A trombone's thumb lever needs something to bring it back and hold the valve against its rest stop.

- The lever turns with a vertical hub 5 mm in diameter. Heights are from the lever's underside: the lever fills 0 to 4 mm, and the hub ends at 13.6 mm, under a fixed post.
- The fixed anchor is a cylinder of 6 mm radius, whose axis is parallel to the hub's and 11 mm from it.
- The lever can have a small hole about 9 mm from the hub's axis.
- Travel is 29 degrees, anticlockwise seen from above.
- Torque on the lever: at least 50 Nmm at rest and no more than 120 Nmm at full travel.
- Damp air, sweat, and many strokes a day for years.
- Yearly need: 1,500.

Only 9.6 mm of hub is free above the lever, so a torsion coil round the hub is the natural form. I bend it from 1 mm stainless spring wire, which needs no plating against damp.

The mean diameter is 6.8 mm, which leaves 0.4 mm a side round the hub. With 6.15 turns the rate is 190,000 / (64 x 6.8 x 6.15) = 71 Nmm per radian. Fitted 51 degrees tight, it gives 63 Nmm at rest and 100 Nmm after the lever's 29 degrees.

The turns are pitched at 1.1 mm, so they don't rub, and the coil stands 7.8 mm high. A straight 7 mm leg bears on the fixed cylinder. The other end runs out 6.3 mm and turns down into the lever's hole, so both ends are held without a fastener.

The stress peaks near 1,140 MPa on the inside of the coil. That leaves a fatigue factor of only about 1.2, which I accept for the short coil.

The model, in CadQuery:

```python
"""Lever spring, drawn as fitted, with the lever at rest.

Free, it is wound 51 degrees less: bend it to 6 turns and 4 degrees, at a mean diameter of 6.96 mm.
y points up. The hub's axis runs through x = 3.4, z = 7, and y = 0 is 12.9 mm above the lever's underside.
"""

import math

import cadquery as cq

# A leg, a left-hand coil, an arm and a hook.
wire = 1
radius = 3.4
wound = 6 * 360 + 55
leg = 7
arm = 6.3
hook = 4

pitch = -1.1 * wire
bend = 2 * wire


def coil(a):
    """The point of the coil's centre line at a degrees from the leg."""
    t = math.radians(a)
    return cq.Vector(radius * (1 - math.cos(t)), pitch * a / 360, leg + radius * math.sin(t))


# The centre line starts along z and bends toward x
edges = [cq.Edge.makeLine(cq.Vector(0, 0, 0), coil(0))]

arcs = math.ceil(wound / 90)
places = [coil(wound * k / arcs / 2) for k in range(2 * arcs + 1)]
edges += [cq.Edge.makeThreePointArc(*places[k:k + 3]) for k in range(0, 2 * arcs, 2)]

# The arm leaves the coil square to its axis, and the hook turns along the axis
along = cq.Vector(math.sin(math.radians(wound)), 0, math.cos(math.radians(wound)))
side = cq.Vector(0, -1, 0)
arm_end = places[-1] + along * arm
bend_middle = arm_end + along * (bend * math.sqrt(0.5)) + side * (bend * (1 - math.sqrt(0.5)))
bend_end = arm_end + along * bend + side * bend

edges += [
    cq.Edge.makeLine(places[-1], arm_end),
    cq.Edge.makeThreePointArc(arm_end, bend_middle, bend_end),
    cq.Edge.makeLine(bend_end, bend_end + side * hook),
]

path = cq.Wire.assembleEdges(edges)
result = cq.Workplane("XY").circle(wire / 2).sweep(path, transition="transformed")
```
